In a small chiller's air-cooled condenser, this core passes about 800 W from copper tubes to room air, which a fan rated at 700 m³/h draws through it from front to rear. Sixteen horizontal tube legs, expanded to 8 mm, run through it in two upright rows of eight: the pitch in each row is 25 mm, and the rear row stands 21.65 mm behind the front one and 12.5 mm higher. The core fills the 300.2 mm between two end plates, within a height of 217.5 mm whose bottom lies 15 mm below the lowest tube's centre; dust must come out with a vacuum cleaner, and 1,500 cores are needed a year.

Air takes up heat poorly, so the core is mostly surface. I use 101 fins of 0.2 mm aluminium 1050-H14, soft enough to draw collars and a good conductor. Each fin is 44 x 213 mm and keeps about 8,500 mm² a side after its holes. Together they give 8,500 x 2 x 101 = 1.7 m², or 470 W/m².

The fins are pressed from strip. Each of the sixteen holes gets a drawn collar, which does two jobs: it sets the 3 mm pitch when the fins are stacked, and it gives the tube a long contact instead of a 0.2 mm edge. Only the last fin is pierced plain, because its collars would stand 2.8 mm past the 300.2 mm between the end plates. The collars' bore is 7.96 mm, so a tube expanded to 8 mm grips them.

The 2.8 mm gaps are wide enough for lint to be drawn out again. At least 11 mm of fin lies between the tube centres and every edge, so the outer tubes have fin all round.

The part in FreeCAD (millimetres):

```python
"""Fin pack, set on end: X runs from front to rear, Y up, Z along the tubes from the left end plate.

The origin is the lower front corner of the first fin. FIN_CORNER and the tube rows
are measured from the chiller's front (Y) and from the floor it stands on (Z).
"""

import FreeCAD as App
import Part
from FreeCAD import Vector

FIN, FIN_T, FIN_PITCH, FIN_COUNT, FIN_CORNER = (44, 213), 0.2, 3, 101, (12, 24)
FIN_HALF = ((FIN_COUNT - 1) * FIN_PITCH + FIN_T) / 2
TUBE_PITCH = 25
HAIRPINS = 8
ROW_STEP = App.Rotation(Vector(1, 0, 0), 30).multVec(Vector(0, TUBE_PITCH, 0))
FRONT_ROW = [Vector(0, 23, 37 + k * TUBE_PITCH) for k in range(HAIRPINS)]
BACK_ROW = [p + ROW_STEP for p in FRONT_ROW]
FIN_HOLES = [Vector(p.y - FIN_CORNER[0], p.z - FIN_CORNER[1], 0) for p in FRONT_ROW + BACK_ROW]
FIN_BORE = 7.96  # the tubes are expanded into the collars

plates = [Part.makeBox(*FIN, FIN_T, Vector(0, 0, k * FIN_PITCH)) for k in range(FIN_COUNT)]
collars = [Part.makeCylinder(FIN_BORE / 2 + FIN_T, 2 * FIN_HALF, p) for p in FIN_HOLES]
bores = [Part.makeCylinder(FIN_BORE / 2, 2 * FIN_HALF, p) for p in FIN_HOLES]

fins = plates[0].multiFuse(plates[1:] + collars).removeSplitter()
result = fins.cut(bores)
Part.show(result)
```
